Each robot has four door leaves, two a side, and we want one design for all four: 8,000 a year. The leaf hides food from coughs and hands, yet should show that something is inside.

Datum for the front left leaf: the seam between the leaves at y 0, distances toward its hinge positive, x outward from the robot's centre, z from the opening's mid-height. The opening is 656 mm high; the sill below it is at x 253, and the head rail's lower edge above it at x 247. The hinge axis is at x 182, y 225, and the leaf swings 110 degrees.

Two hinges, at z ±206, have flat plates 29 × 78 mm with three M3 threads. They face 57 degrees from the x axis, under a leaf surface at x 203, y 214. Outside, centred on that point, a pad 26 × 78 mm covers each hinge, and the screws pass through pad and leaf. Magnet cups, 14.2 mm across and 11.3 mm tall, are bonded inside at y 9, z ±293; they must reach x 235.5.

Fingers need a hold at the seam. Somebody may lean on the free edge of the open leaf with 60 N. It is wiped daily.

The leaf must be tough and translucent, and curve round a corner to its hinge, so it is moulded in frosted polycarbonate. Everything is symmetrical about mid-height; turned upside down, the leaf becomes the opposite hand, and one mould serves all four places.

The wall is 3 mm, and its top and bottom edges turn in by 13 mm to stiffen it. The hinges decide the corner. There, 60 N at 205 mm gives 12.3 Nm over two 78 mm widths: a mean of 53 MPa at 3 mm, too near yield, but 23 MPa at the 4.5 mm I use. Flat lands under the hinge plates bring it to 6 mm.

A half slot, 19 × 137 mm, is cut into the free edge, and two leaves together make a full finger slot. Left open, with the leaves shut, the slot is a hole of 40 × 137 mm, and coughs and fingers reach the food through it. So each half slot has a cover bonded behind it, in 2 mm polycarbonate: it stands 20 mm in from the leaf's inner face, is 150 mm high, and reaches 40 mm from the seam, so that fingertips still hook behind the edge. It is open at the seam, flush with the free edge, so two shut covers leave only the leaves' own gap of 2.4 mm, and a cloth gets in when the leaf is open. The leaf's mould couldn't free the hollow behind the edge, so the cover has a small mould of its own. At each end two small ribs set the magnet cup's height for bonding; a gauge sets it 0.7 mm back from the free edge. Notches 81 mm high clear the hinge barrels.

The part in build123d (millimetres):

```python
"""Door. Its origin is on the outer surface, midway between the hinges: x 203, y 214, z 0 from the brief's datum. Here x runs toward the hinge axis, y up, and z outward, square to the hinge plates."""

import math
from build123d import *

BODY_OVAL = (253, 277, 560, 200, 440)
WALL = 3                    # the mouldings
DOOR_HALF = 314
DOOR_X = 250
DOOR_Y = 223
DOOR_CORNER = (172, 57)
DOOR_GAP = 1.2
DOOR = [(-13, -DOOR_HALF), (0, 2.5 - DOOR_HALF, 11), (0, DOOR_HALF - 2.5, 11), (-13, DOOR_HALF)]
FINGER_W, FINGER_H = 40, 137
COVER = [(-WALL / 2, 75), (-WALL - 20, 74.5, 5), (-WALL - 20, -74.5, 5), (-WALL / 2, -75)]      # behind the finger slot, drawn from the middle of the door's wall
COVER_REACH, COVER_T = 40, 2        # from the seam
HINGE_AT = (182, 225)
HINGE_PITCH = 412
HINGE_L = 78
PAD_W = 26
DOOR_PULL = 57
HINGE_WALL = 4.5            # the doors' corners: 35 MPa with 60 N on a door at its stop
HINGE_HOLES = [(2.5, -24.5), (-2.5, 0), (2.5, 24.5)]        # from the pad's middle, toward the barrel and up
MAGNET_AT = (9, 293)
CUP_D = 14.2
CLEAR = {3: 3.4, 4: 4.5, 5: 5.5, 6: 6.6}        # clearance holes


def sin(a):
    return math.sin(math.radians(a))


def cos(a):
    return math.cos(math.radians(a))


def tan(a):
    return math.tan(math.radians(a))


def oval(front, rear=None):
    """The tangent arcs (x, y, radius, from, to) of a three-radius oval; the angles are those of the outward normal."""
    def half(a, b, flank, corner, end):
        d, p, q = math.hypot(flank - a, end - b), flank - corner, end - corner
        t = math.degrees(math.atan2(b - end, flank - a) + math.acos((p * p + d * d - q * q) / (2 * p * d)))
        x, y = a - flank + p * cos(t), p * sin(t)
        u = math.degrees(math.atan2(y - b + end, x))
        return [(x, y, corner, t, u), (0, b - end, end, u, 180 - u), (-x, y, corner, 180 - u, 180 - t)]
    a, flank = front[0], front[2]
    back, fore = half(*(rear or front)), [(-x, -y, r, s + 180, e + 180) for x, y, r, s, e in half(*front)]
    return [(a - flank, 0, flank, fore[2][4] - 360, back[0][3]), *back, (flank - a, 0, flank, back[2][4], fore[0][3]), *fore]


BODY = oval(BODY_OVAL)


def on_oval(angle, offset=0, arcs=BODY):
    x, y, r = next(a[:3] for a in arcs if (angle - a[3]) % 360 <= a[4] - a[3] + 1e-9)
    return x + (r + offset) * cos(angle), y + (r + offset) * sin(angle)


def rounded(points, closed=True):
    """A line through (x, y, radius) corners."""
    spots, runs, edges = [Vector(p[0], p[1]) for p in points], [], []
    for k, p in enumerate(spots):
        if r := points[k][2] if len(points[k]) > 2 else 0:
            a, b = (spots[k - 1] - p).normalized(), (spots[(k + 1) % len(spots)] - p).normalized()
            half = a.get_angle(b) / 2
            runs.append([p + a * (r / tan(half)), p + (a + b).normalized() * (r / sin(half) - r), p + b * (r / tan(half))])
        else:
            runs.append([p])
    for k, run in enumerate(runs):
        following = runs[(k + 1) % len(runs)][0]
        if len(run) == 3:
            edges.append(Edge.make_three_point_arc(*run))
        if (closed or k < len(runs) - 1) and (run[-1] - following).length > 1e-6:
            edges.append(Edge.make_line(run[-1], following))
    return Wire(edges)


def inset(points, by, closed=False):
    """The same line, moved to its left."""
    out, last = [], len(points) - 1
    for k, p in enumerate(points):
        here = Vector(p[0], p[1])
        a, b = (here - Vector(*points[k - 1][:2])).normalized(), (Vector(*points[(k + 1) % len(points)][:2]) - here).normalized()
        a, b = (b, b) if k == 0 and not closed else (a, a) if k == last and not closed else (a, b)
        moved = here + Vector(-(a + b).Y, (a + b).X) * (by / (1 + a.dot(b)))
        r = p[2] if len(p) > 2 else 0
        out.append((moved.X, moved.Y, max(r - math.copysign(1, a.cross(b).Z) * by, 0) if r else 0))
    return out


def oblong(w, h, r, x=0, y=0):
    """A rectangle with round corners, anticlockwise."""
    return [(x + sx * w / 2, y + sy * h / 2, r) for sx, sy in ((1, -1), (1, 1), (-1, 1), (-1, -1))]


def radial(arc, angle):
    return Plane((arc[0] + arc[2] * cos(angle), arc[1] + arc[2] * sin(angle), 0), (cos(angle), sin(angle), 0), (sin(angle), -cos(angle), 0))


def carried(arcs, line):
    return [Face.revolve(e, a[4] - a[3], Axis((a[0], a[1], 0), (0, 0, 1))) for a in arcs for e in (radial(a, a[3]) * line).edges()]


def swept(profile, start, end, arcs=BODY):
    """A closed profile swept along the oval between two angles."""
    line = rounded(profile)
    arcs = [(x, y, r, max(s + k, start), min(e + k, end)) for k in (-360, 0, 360) for x, y, r, s, e in arcs if s + k < end - 1e-6 and e + k > start + 1e-6]
    return Solid(Shell([*carried(arcs, line), Face(radial(arcs[0], start) * line), Face(radial(arcs[-1], end) * line)])).fix()


def prism(points, plane, near, far, draft=0):
    """An anticlockwise outline, true to size on the plane, drawn out along the plane's normal and narrowing that way by the draft."""
    if not draft:
        return Solid.extrude(plane.offset(near) * Face(rounded(points)), plane.z_dir * (far - near))
    return Solid.make_loft([plane.offset(s) * rounded(inset(points, s * tan(draft), True)) for s in (near, far)], ruled=True)


def block(x0, x1, y0, y1, z0, z1):
    return Solid.make_box(abs(x1 - x0), abs(y1 - y0), abs(z1 - z0), Plane((min(x0, x1), min(y0, y1), min(z0, z1))))


def within(solids, body):
    return [part for s in solids for part in s.intersect(body).solids()]


SIDE = Plane.YZ                                                 # y and z, looking along x


def door_arcs():
    x, r = DOOR_CORNER
    y, bulge = DOOR_Y - r, DOOR_X - x
    flank = (bulge ** 2 + y ** 2 - r ** 2) / (2 * (bulge - r))
    turn = math.degrees(math.asin(y / (flank - r)))
    return [(DOOR_X - flank, 0, flank, 0, turn), (x, y, r, turn, 90)]


DOOR_ARCS = door_arcs()
DOOR_WALL, THICK_WALL = ([*DOOR, *inset(DOOR, wall)[::-1]] for wall in (WALL, HINGE_WALL))
LEAF = Plane((*on_oval(DOOR_PULL, 0, DOOR_ARCS), 0), (-sin(DOOR_PULL), cos(DOOR_PULL), 0), (cos(DOOR_PULL), sin(DOOR_PULL), 0))     # the middle of a door's pad
LAND = HINGE_WALL + 1.5           # the flat under the hinge's leaf
HINGE_Z = (-HINGE_PITCH / 2, HINGE_PITCH / 2)

first = math.degrees(math.asin(DOOR_GAP / DOOR_ARCS[0][2]))
with BuildPart() as door:
    add(LEAF.to_local_coords(swept(DOOR_WALL, first, DOOR_ARCS[1][3], DOOR_ARCS)))
    add(LEAF.to_local_coords(swept(THICK_WALL, DOOR_ARCS[1][3], 85, DOOR_ARCS)))
    add(LEAF.to_local_coords(block(150, HINGE_AT[0] + 0.2, 150, 250, -400, 400)), mode=Mode.SUBTRACT)
    add(prism(oblong(20, 800, 0, PAD_W / 2 + 16.2), Plane.XY.offset(-5), -20, 10, -1), mode=Mode.SUBTRACT)
    add(LEAF.to_local_coords(prism(oblong(FINGER_W, FINGER_H, FINGER_W / 2 - 0.1), SIDE, 230, 260)), mode=Mode.SUBTRACT)
    # The slot's cover is moulded apart and bonded on; it is open at the seam and has a wall toward the hinge
    inner, last = [math.degrees(math.asin(reach / DOOR_ARCS[0][2])) for reach in (COVER_REACH - COVER_T, COVER_REACH)]
    add(LEAF.to_local_coords(swept([*COVER, *inset(COVER, COVER_T)[::-1]], first, inner, DOOR_ARCS)))
    add(LEAF.to_local_coords(swept(COVER, inner, last, DOOR_ARCS)))
    # Two ribs set the height of each magnet's cup
    x, y = DOOR_X - WALL, MAGNET_AT[0]
    plan = LEAF.to_local_coords(prism([(x - 1.6, y - 5), (x + 1, y - 5), (x + 1, y + 11), (x - 1.6, y + 5)], Plane.XY, -DOOR_HALF, DOOR_HALF))
    level = Plane.XY.offset(LEAF.to_local_coords(Vector(x, y)).Z)
    add(within([prism(oblong(600, 1.6, 0, 0, end * MAGNET_AT[1] + s * (CUP_D / 2 + 1.1)), level, -15, 15, -1) for end in (1, -1) for s in (1, -1)], plan))
    with BuildSketch(Plane.XY.offset(-LAND)):
        with Locations(*[(0, z) for z in HINGE_Z]):
            RectangleRounded(PAD_W - 2, HINGE_L, 2)
    extrude(amount=LAND - HINGE_WALL + 0.5)
    with BuildSketch():
        with Locations(*[(PAD_W / 2 + 14.3, z) for z in HINGE_Z]):
            RectangleRounded(30, HINGE_L + 3, 1)
        with Locations(*[(u, z + v) for z in HINGE_Z for u, v in HINGE_HOLES]):
            Circle(CLEAR[3] / 2)
    extrude(amount=15, both=True, mode=Mode.SUBTRACT)

result = door.part
```
